This ring squeezes a gearhead's slit input hub onto the motor shaft. Motors are changed on the machine, so one accessible screw must do it. Heights in mm from the hub's end.

- Hub: 33.97 outside, slit crosswise, with a shoulder at 19. Its wall is 3 thick and has a 4.3 hole at height 9.5, facing +y.
- The motor stands 2 beyond the hub's end.
- Everything turns in a 72 bore, at up to 5,000 rpm, and must be balanced.
- A 6 mm key comes in along y, at height 9.5 and 24 to the side of the centreline.
- Shaft of 24 mm, through a slit sleeve; peak torque 60 N m, reversing.
- While slack, the ring must neither fall off nor turn away from the key.
- 800 a year.

One slit and one tangential screw close the ring evenly enough and suit the single key access. I turn it from 42CrMo4 bar, 64 mm across and 19 mm thick, to fill the hub's length up to its shoulder.

An M8 screw of class 12.9 at 37.5 N m pulls about 37.5/(0.2 x 0.008) = 23 kN; one of class 8.8 would yield. I estimate a grip of 175 N m, to be tested, against 60. The head sits in a 14 mm notch, and its corner sweeps 68 mm, inside the 72 mm bore.

Notch and slit take metal from one side. Two holes of 9.5 mm, 15 mm deep, remove some from the other side for balance.

An M4 x 12 keeper screw goes in at +y, seated 27 mm from the centre. Its tip reaches 2 mm into the hub's 3 mm wall and stands free in the 4.3 mm hole. The slack ring stays on and in line, and the tip never touches the sleeve.

The part in CadQuery (millimetres):

```python
"""Clamp ring."""

import math
import cadquery as cq

EDGE = 0.5  # usual edge break
DRILL_POINT = 140


def circle(diameter, count, start=0):
    """Evenly spaced points on a pitch circle."""
    angles = [math.radians(start + 360 * k / count) for k in range(count)]
    return [(diameter / 2 * math.cos(a), diameter / 2 * math.sin(a)) for a in angles]


CLAMP_SCREW_D = 8
KEEPER_SCREW_D = 4
CLEARANCE = {4: 4.5, 5: 5.5, 6: 6.6, 8: 9}  # ISO 273, medium
COLLET_D = 34
CLAMP_D, CLAMP_T, CLAMP_X, CLAMP_SEAT = 64, 19, 24, 7  # with its screw at 37.5 N m, the clamp holds about 175 N m
SLIT_W = 1.5
KEEPER_SEAT = 27
KEEPER_SPOT_D = 7.5
CLAMP_NOTCH_W = 14
BALANCE_HOLE_D, BALANCE_HOLE_DEPTH = 9.5, 15
BALANCE_HOLES = circle(49, 1, 184) + circle(49, 1, 214)  # opposite the notch and the slits


def cutter(d, depth):
    """What a blind hole takes away, with its mouth at z = 0 and its drill point above."""
    point = d / 2 / math.tan(math.radians(DRILL_POINT / 2))
    return (
        cq.Workplane("XZ")
        .polyline([(0, 0), (d / 2, 0), (d / 2, depth), (0, depth + point)])
        .close()
        .revolve(360, (0, 0), (0, 1))
    )


def rear(x, y, z):
    """A workplane on a face that looks to +y."""
    return cq.Workplane("ZX", origin=(x, y, z))


ring = (
    cq.Workplane("XY")
    .circle(CLAMP_D / 2)
    .circle(COLLET_D / 2)
    .extrude(CLAMP_T)
    .faces("<Z or >Z")
    .edges(cq.selectors.RadiusNthSelector(-1))
    .chamfer(1)
    .faces("<Z")
    .edges(cq.selectors.RadiusNthSelector(0))
    .chamfer(0.3)
    .faces(">Z")
    .edges(cq.selectors.RadiusNthSelector(0))
    .chamfer(EDGE)
)

slit = cq.Workplane("XY").box(CLAMP_D, SLIT_W, CLAMP_T, centered=(False, True, False))
notch = (
    cq.Workplane("XZ", origin=(CLAMP_X, CLAMP_SEAT, CLAMP_T / 2))
    .center(CLAMP_D / 2, 0)
    .slot2D(CLAMP_D + CLAMP_NOTCH_W, CLAMP_NOTCH_W)
    .extrude(-CLAMP_D / 2)
)
ring = ring.cut(slit).cut(notch)

ring = (
    ring.copyWorkplane(rear(CLAMP_X, CLAMP_SEAT, CLAMP_T / 2))
    .hole(CLEARANCE[CLAMP_SCREW_D], CLAMP_SEAT)
    .copyWorkplane(rear(CLAMP_X, CLAMP_SEAT, CLAMP_T / 2))
    .hole(CLAMP_SCREW_D, CLAMP_D)
    .copyWorkplane(rear(0, CLAMP_D / 2, CLAMP_T / 2))
    .cboreHole(KEEPER_SCREW_D, KEEPER_SPOT_D, CLAMP_D / 2 - KEEPER_SEAT, CLAMP_D / 2)
)

for x, y in BALANCE_HOLES:
    ring = ring.cut(cutter(BALANCE_HOLE_D, BALANCE_HOLE_DEPTH).translate((x, y, 0)))

result = ring
```
